On the 50 mm round post of a bench press, a ring is needed that stops the swinging head over the table and can be loosened and reset by hand tools. It carries a bought shoulder screw (16 mm shoulder, M12 thread 18 mm long) upright, 45 mm from the post's axis. A height sensor's 4 mm rod slides round on the ring's top face, also at 45 mm, and the head's 60 mm sleeve comes down on that face at the lowest setting. The top face stands 132 mm above the bench, and welded ribs below reach up to 108 mm. Someone may push the head against its stop with 100 N at 258 mm, which is 26 N m. The post is greased above the ring. 1,000 a year.

The ring must grip a plain post at any angle, so I use two M10 radial set screws instead of a key or a weld. They sit 90° apart, both opposite the stop screw, and push the bore against the post on the stop's side. Against 26 N m at the post's 25 mm radius they must hold about 1,030 N between them, which is to be tested on a greasy post.

The ring is 20 mm high, which takes the 18 mm thread and leaves 4 mm over the ribs. The outside is 115 mm: 6.5 mm of metal remains outside the M12 hole, the sensor's rod has a full track, and 30 mm set screws end 2.5 mm inside the rim. The bore is 50.2 mm, to slide on.

It is turned from free-cutting steel bar, then cross-drilled and tapped. Zinc plating suits the bare sliding face better than paint. The outer edges have 1 mm chamfers.

CAD program (OpenSCAD, mm):

```openscad
// Stop collar, about the post's axis; z is from its underside, 112 mm above the bench.

$fn = 96;
eps = 0.01;

POST_D = 50;
COLLAR_D = 115;
COLLAR_BORE = POST_D + 0.2;
COLLAR_H = 20;
COLLAR_CHAMFER = 1;
SET_SCREW_D = 10;
SET_SCREW_ANGLES = [45, 135];
STOP_R = 45;
STOP_M = 12;

module chamfered_disc(d, h, c) {
    r = d / 2;
    rotate_extrude($fn = 192)
        polygon([[0, 0], [r - c, 0], [r, c], [r, h - c], [r - c, h], [0, h]]);
}

module collar() {
    difference() {
        chamfered_disc(COLLAR_D, COLLAR_H, COLLAR_CHAMFER);

        translate([0, 0, -eps])
            cylinder(d = COLLAR_BORE, h = COLLAR_H + 2 * eps, $fn = 192);

        translate([0, -STOP_R, -eps])
            cylinder(d = STOP_M, h = COLLAR_H + 2 * eps);

        for (angle = SET_SCREW_ANGLES)
            translate([0, 0, COLLAR_H / 2])
                rotate([0, 90, angle])
                    cylinder(d = SET_SCREW_D, h = COLLAR_D);
    }
}

collar();
```
